A metal frame slides into a clear acrylic tube and must never scratch it. Small pads on the rims of the frame's discs do the touching.
- Disc: aluminium, 274 mm across, 10 mm thick. Each pad has a radial blind hole in mid-rim, 5 mm in diameter and 8 mm deep.
- Tube: 280 mm nominal bore, cast within 1.5 mm and measured before the pads are made.
- In cold water at 20 m depth the bore closes by about 0.23 mm on the radius relative to the disc. The pads must not wedge it.
- Worst load on one pad: about 250 N, while the tube is slid on.
- Fitted by hand and replaceable; 80 a year.

Acetal is softer than acrylic and slides on it dry, so it is the obvious rubbing piece. Each pad is turned from rod in one go, which also lets its height follow the tube that was measured.

The stem is 5.1 mm in a 5 mm hole: a light press, with no screw that could reach the tube. It is 7 mm long, so the head seats before the stem bottoms.

The head is 9 mm across and stays within the 10 mm rim. The radial gap between disc and tube is 3 mm. I make the head 2.6 mm high, which is 0.4 mm less than the gap, whatever gap the measured tube gives. Its face is flat, 8 mm across inside the chamfer, and the bore is round, so at the face's edges 0.34 mm is left. Cold and pressure close the bore by 0.23 mm, so 0.11 mm is to spare. A 2.7 mm head would leave 0.3 mm over its middle but only 0.24 mm at the edges: the 0.01 mm to spare is less than the lathe holds, and the pad might wedge. The edges are chamfered 0.5 mm so that they slide over the acrylic instead of scraping it.

The model, in build123d:

```python
"""Frame pad."""

from collections import namedtuple
from build123d import *

POINT = 0.3  # length of a drill's point, in diameters
RUN_OUT = 3  # pitches drilled beyond a blind thread
Turned = namedtuple("Turned", "start outside inside chamfer", defaults=((), 0.5))  # steps: (d, to z) or (d, to d, to z)


def core_of(hole):
    """The drill that opens a hole, and how deep its full diameter goes."""
    if hole.pitch:
        return round(hole.d - hole.pitch + 0.001, 1), hole.depth + RUN_OUT * hole.pitch * hole.blind
    if hole.reamed:
        return round(hole.d - (0.2 if hole.d <= 13 else 0.5), 1), hole.depth + 1.0 * hole.blind
    return hole.d, hole.depth


def face_through(points):
    return Face(Wire.make_polygon([(r, 0, z) for k, (r, z) in enumerate(points) if (r, z) != points[k - 1]]))


def drill(holes):
    """Cuts the holes from the piece that is being built."""
    cutters = []
    for hole in holes:
        r, (core, deep) = hole.d / 2, core_of(hole)
        mouth = [(r, 0)]
        if hole.sink:
            mouth = [(hole.sink / 2, 0), (r, hole.sink / 2 - r)]
        if hole.recess:
            mouth = [(hole.recess[0] / 2, 0), (hole.recess[0] / 2, hole.recess[1]), (r, hole.recess[1])]
        end = [(core / 2, hole.depth), (core / 2, deep), (0, deep + POINT * core)] if hole.blind else [(0, hole.depth)]
        cutter = Solid.revolve(face_through([(0, 0), *mouth, (r, hole.depth), *end]), 360, Axis.Z)
        cutters.append(Plane(hole.at, z_dir=hole.along).location * cutter)
    add(cutters, mode=Mode.SUBTRACT)


def contour(start, steps, chamfer, side):
    """One flank of a turned section as (r, z), with a chamfer on each edge that faces an end. side: 1 outside, -1 inside."""
    points, z = [], start
    for step in steps:
        points += [(step[0] / 2, z), (step[-2] / 2, z := step[-1])]
    out = []
    for k, (r, z) in enumerate(points):
        onward = k % 2 == 0
        beside, rest = (points[k - 1:k], points[:k]) if onward else (points[k + 1:k + 2], points[k + 1:])
        size = min([chamfer, *(0.6 * abs(r - q) for q, _ in beside)])
        if r and size > 0.15 and r == points[k ^ 1][0] and all(side * (r - q) > 0 for q, _ in rest):
            out += [(r - side * size, z), (r, z + size)] if onward else [(r, z - size), (r - side * size, z)]
        elif not out or out[-1] != (r, z):
            out.append((r, z))
    return out


def flanks(shape):
    inside = shape.inside or [(0, shape.outside[-1][-1])]
    return contour(shape.start, shape.outside, shape.chamfer, 1), contour(shape.start, inside, shape.chamfer, -1)


def half_section(shape):
    outside, inside = flanks(shape)
    return face_through(outside + inside[::-1])


HULL_BORE = 280
DISC_D = 274
FRAME_PAD = Turned(-7, [(5.1, 0), (9, HULL_BORE / 2 - DISC_D / 2 - 0.4)])  # keeps the discs off the acrylic, which shuts it in; the flat face's edges have 0.34 left
shape = FRAME_PAD
holes = ()

with BuildPart() as part:
    revolve(half_section(shape), Axis.Z)
    if holes:
        drill(holes)

result = part.part
```
